- Holds the sprung ankle of a walking exoskeleton at the lower end of its shank.
- Datum: the ankle pin's axis and the part's middle plane; x back, z up.
- Pin: 18 mm diameter, across the part.
- Rocker: 28 mm wide over its bushes, hub 14 mm in radius, with a tongue up to z = 35.5. It swings from 15° toes up to 25° down. At the lower end its spur must meet a flat at x = 26, z = 0.
- Shank slider: 34 mm wide, its flat face 19 mm from the middle plane. Two M6 screws come through it: at z = 0 into the pin's end, at z = 24 into this part.
- Toe spring: 16 mm diameter, 48 mm long when fitted, with an 18.4 mm plunger, along x at z = 18.
- Upper stop: an M10 screw from behind at z = 29, bearing 7.2 kN at every step, while 1.2 kN of weight acts on the pin. The weight comes from the middle of the foot, 69 mm to one side of the middle plane.
- At the shortest leg, a rail passes 23.8 mm from the middle plane.
- 120 a year, for either leg.

Three lines of force cross here: the pin, the spring ahead and the stop behind. A one-piece fork milled from 7075-T6 keeps them in place.

The fork's slot is 28.1 mm wide, 0.1 mm more than the rocker. Its legs are 5 mm thick where the pin passes. The stop's 7.2 kN and the weight make 7.3 kN on the pin, or a mean of 41 MPa on the two legs. The foot's offset adds 83 N m, which is 2.5 kN up on one leg and down on the other. The worse leg so bears 4.8 kN, or 54 MPa, far below the alloy's yield of about 500.

A 3 mm groove in each face fits the slider's width, so the slider cannot turn on its screws. With a groove on both sides, one part serves either leg. Over the grooves' edges it is 44 mm thick, which clears the rail by 1.8 mm.

The nose is only 26 mm thick. It holds an 18.5 mm bore for spring and plunger, closed by an M20 plug. The stop screw has 11.5 mm of thread behind the slot, and the flat underside there meets the spur.

The part in CadQuery (millimetres):

```python
"""Ankle housing. A fork for the rocker. The spring lies in its nose, the stop screw in its back. A groove in either face keys it to the slider."""

import math

import cadquery as cq

SLIDER_W = 34
ANKLE_T, ANKLE_NOSE, ANKLE_BACK, ANKLE_TOP, ANKLE_BOSS, ANKLE_SCREW = 44, -72, 30, 40, 15, 24
ANKLE_GROOVE, ANKLE_NOSE_T, ANKLE_NECK = 3, 26, -23
ANKLE_SLOT = 28.1
SLOT_ENDS = (-20, 18.5)
SLOT_TOP = 38
PIN_D = 18
STOP_Z = 29
PLUNGER_Z = 18
SPRING_BORE = 18.5
PLUG_D = 20
PLUG_L = 10
BOSS_FILLET = 4.2
BOTH = (-1, 1)


def block(xs, ys, zs):
    """A box between two values on each axis."""
    return cq.Workplane("XY", origin=(sum(xs) / 2, sum(ys) / 2, sum(zs) / 2)).box(
        abs(xs[1] - xs[0]), abs(ys[1] - ys[0]), abs(zs[1] - zs[0])
    )


half = ANKLE_T / 2

# where the fillets beside the boss begin, their middles, and where they meet the boss
angle = math.asin(BOSS_FILLET / (ANKLE_BOSS + BOSS_FILLET))
middle = (math.pi / 2 + angle) / 2
fillet_x = (ANKLE_BOSS + BOSS_FILLET) * math.cos(angle)
mid_x, mid_z = fillet_x - BOSS_FILLET * math.cos(middle), BOSS_FILLET * (math.sin(middle) - 1)
boss_x, boss_z = ANKLE_BOSS * math.cos(angle), -ANKLE_BOSS * math.sin(angle)

part = (
    cq.Workplane("XZ", origin=(0, half, 0))
    .moveTo(ANKLE_NOSE, 3)
    .lineTo(ANKLE_NECK, 0)
    .lineTo(-fillet_x, 0)
    .threePointArc((-mid_x, mid_z), (-boss_x, boss_z))
    .threePointArc((0, -ANKLE_BOSS), (boss_x, boss_z))
    .threePointArc((mid_x, mid_z), (fillet_x, 0))
    .lineTo(ANKLE_BACK, 0)
    .lineTo(ANKLE_BACK, ANKLE_TOP)
    .lineTo(ANKLE_NECK, ANKLE_TOP)
    .lineTo(ANKLE_NOSE, ANKLE_TOP - 7)
    .close()
    .extrude(ANKLE_T)
    .edges("|Y and <X").fillet(5)
    .edges("|Y and >X").fillet(2)
)

for s in BOTH:
    part = part.cut(block((-SLIDER_W / 2 - 0.02, SLIDER_W / 2 + 0.02), (s * (half - ANKLE_GROOVE), s * half), (-ANKLE_BOSS, ANKLE_TOP)))
    for span in ((ANKLE_NOSE, ANKLE_NECK), (-ANKLE_NECK, ANKLE_BACK)):
        part = part.cut(block(span, (s * ANKLE_NOSE_T / 2, s * half), (0, ANKLE_TOP)))

slot = block(SLOT_ENDS, (-ANKLE_SLOT / 2, ANKLE_SLOT / 2), (-ANKLE_BOSS, SLOT_TOP)).edges("|Z").fillet(6.2)
pin = cq.Workplane("XZ", origin=(0, half, 0)).circle(PIN_D / 2).extrude(ANKLE_T)
screw = cq.Workplane("XZ", origin=(0, half, ANKLE_SCREW)).circle(3).extrude(ANKLE_T)
spring = cq.Workplane("YZ", origin=(ANKLE_NOSE, 0, PLUNGER_Z)).circle(SPRING_BORE / 2).extrude(-ANKLE_NOSE - 10)
plug = cq.Workplane("YZ", origin=(ANKLE_NOSE, 0, PLUNGER_Z)).circle(PLUG_D / 2).extrude(PLUG_L + 3)
stop = cq.Workplane("YZ", origin=(ANKLE_BACK, 0, STOP_Z)).circle(5).extrude(-(ANKLE_BACK - 10))

result = part.cut(slot).cut(pin).cut(screw).cut(spring).cut(plug).cut(stop)
```
